Customers bolt their sensors to a plate that hangs below a drone. Design that plate.

Datum is its centre, x across the aircraft. From above, four carriers hold it at x = ±77.5, y = ±55. Each has a flat foot with two M3 threads, 16 mm apart along x. From below, a sensor is attached by four M4 screws on a 75 mm square about the centre. Its base is stiff and covers that square.

The sensor weighs up to 5 kg, and a hard landing reaches 9 g, so 440 N pull on the plate. Every gram here is taken from the fuel. Expect rain and frequent changes of sensor. 30 a year are needed.

All the fixings lie in one plane, so a flat 2 mm sheet of 5052-H32 does the job, laser-cut in one pass. At 184 x 130 mm it leaves 6.5 mm from the outer screws' centres to the edge.

Five windows take out about 40 % of the area and bring the plate to some 75 g. They leave a frame round the rim and solid bands through the sensor's four holes.

On landing each side carries 220 N. The worst free section is at the inner edge of the side windows, 23.5 mm from the carriers' line, where about 49 mm of width is left. There the stress is roughly 160 MPa, against a typical yield of 190 MPa. Between the sensor's holes the plate alone would be too weak; the sensor's stiff base carries the bending there, so a soft base isn't allowed.

Holes of 3.4 and 4.5 mm give the screws some play.

CAD program (FreeCAD, mm):

```python
"""Payload plate."""

import FreeCAD as App
import Part
from FreeCAD import Vector

SIDES = (1, -1)


def corners(half_x, half_y, x=0, y=0):
    return [(x + a * half_x, y + b * half_y) for a in SIDES for b in SIDES]


PLATE = 2
RAIL_X = 77.5
HANGER_SCREWS = 16
PAYLOAD_PLATE = (184, 130)
PAYLOAD_Y = -45
CARRIER_Y = 55
PAYLOAD_HOLES = corners(37.5, 37.5)


def pair(pitch, x=0, y=0):
    return [(x + s * pitch / 2, y) for s in SIDES]


def shifted(points, y):
    return [(a, b + y) for a, b in points]


CARRIERS = corners(RAIL_X, CARRIER_Y, 0, PAYLOAD_Y)
CARRIER_HOLES = [p for x, y in CARRIERS for p in pair(HANGER_SCREWS, x, y)]


def rounded_box(width, length, height, radius, x=0, y=0, z=0):
    box = Part.makeBox(width, length, height, Vector(x - width / 2, y - length / 2, z))
    upright = [e for e in box.Edges if e.BoundBox.ZLength > height / 2]
    return box.makeFillet(radius, upright)


def holes(d, points):
    return [Part.makeCylinder(d / 2, PLATE + 2, Vector(x, y, -1)) for x, y in points]


def windows(rows, radius=6):
    return [rounded_box(width, length, PLATE + 2, radius, x, y, -1) for x, y, width, length in rows]


plate = rounded_box(*PAYLOAD_PLATE, PLATE, 6)
cuts = windows([(s * 68, 0, 32, 84) for s in SIDES] + [(0, 0, 56, 56)] + [(0, s * 51, 56, 14) for s in SIDES])
cuts += holes(3.4, shifted(CARRIER_HOLES, -PAYLOAD_Y))
cuts += holes(4.5, PAYLOAD_HOLES)

result = plate.cut(cuts)
Part.show(result)
```
